Control modules at each end of a vehicle need a shelf across two frame rails, 40 mm wide with flat tops, which have four M6 threads in a 600 × 90 mm pattern; its centre is the datum. The shelf carries about 2 kg: a 350 mm DIN rail with screws 300 mm apart and modules up to 100 mm deep, and a circuit board of 180 × 100 mm with M3 holes at its corners, 170 × 90 mm apart, and two more 8.5 mm to the right of its middle and 33 mm to either side. A steering drive sweeps to within 70 mm of the datum on one long side, cables pass 99 mm away on the other, and more cables run past 324 mm out at both ends; it is dry, and 400 are needed a year.

Rail and board together are 530 mm long, so they fit side by side. The DIN rail's middle goes 115 mm left of the datum and the board's 170 mm right, which leaves 20 mm between them.

The shelf is 2 mm galvanised sheet, laser cut and bent, 636 mm long and 134 deep. Its edge stays 3 mm clear of the steering drive, and its ends stop 6 mm short of the cables there. Both long edges turn up by 15 mm and stiffen the span. They turn up, not down, because the shelf's underside has to lie flat on the rails.

The four fixing holes are 7.6 mm for M6 screws, since the rails are welded and their threads may be slightly out. Rail and board sit on pressed-in nuts and standoffs, so everything is screwed from above.

CAD program (CadQuery, mm):

```python
"""Control shelf."""

import cadquery as cq

SKIN = 2
RAIL_X = 300
END_SHELF_D = 134
END_SHELF_SCREW = 45
SHELF_HALF = 318
DIN_X = -115
DIN_SCREW = 150
BOARD_X = 170
BOARD_SCREWS = (170, 90)
PLUG_ROW = 41
PLUG_PITCH = 17
CLEAR = {3: 3.4, 4: 4.5, 5: 5.5, 6: 6.6, 8: 9, 10: 11, 12: 13.5}
CLINCH = {3: 4.2, 4: 5.4}


def corners_of(w, h, x=0, y=0):
    return [(x + sx * w / 2, y + sy * h / 2) for sx in (-1, 1) for sy in (-1, 1)]


BOARD_HOLES = corners_of(*BOARD_SCREWS) + [(PLUG_PITCH / 2, s * (PLUG_ROW - 8)) for s in (-1, 1)]
BOARD_POSTS = [(BOARD_X + x, y) for x, y in BOARD_HOLES]


def make_control_shelf():
    inside = (
        cq.Workplane("XY", origin=(0, 0, SKIN))
        .box(2 * SHELF_HALF, END_SHELF_D - 2 * SKIN, 15 - SKIN, centered=(True, True, False))
        .edges("|X and <Z")
        .fillet(SKIN)
    )
    return (
        cq.Workplane("XY")
        .box(2 * SHELF_HALF, END_SHELF_D, 15, centered=(True, True, False))
        .edges("|X and <Z")
        .fillet(2 * SKIN)
        .cut(inside)
        .copyWorkplane(cq.Workplane("XY", origin=(0, 0, SKIN)))
        .pushPoints(corners_of(2 * RAIL_X, 2 * END_SHELF_SCREW))
        .hole(CLEAR[6] + 1, SKIN)
        .pushPoints([(DIN_X + s * DIN_SCREW, 0) for s in (-1, 1)])
        .hole(CLINCH[4], SKIN)
        .pushPoints(BOARD_POSTS)
        .hole(CLINCH[3], SKIN)
    )


result = make_control_shelf()
```
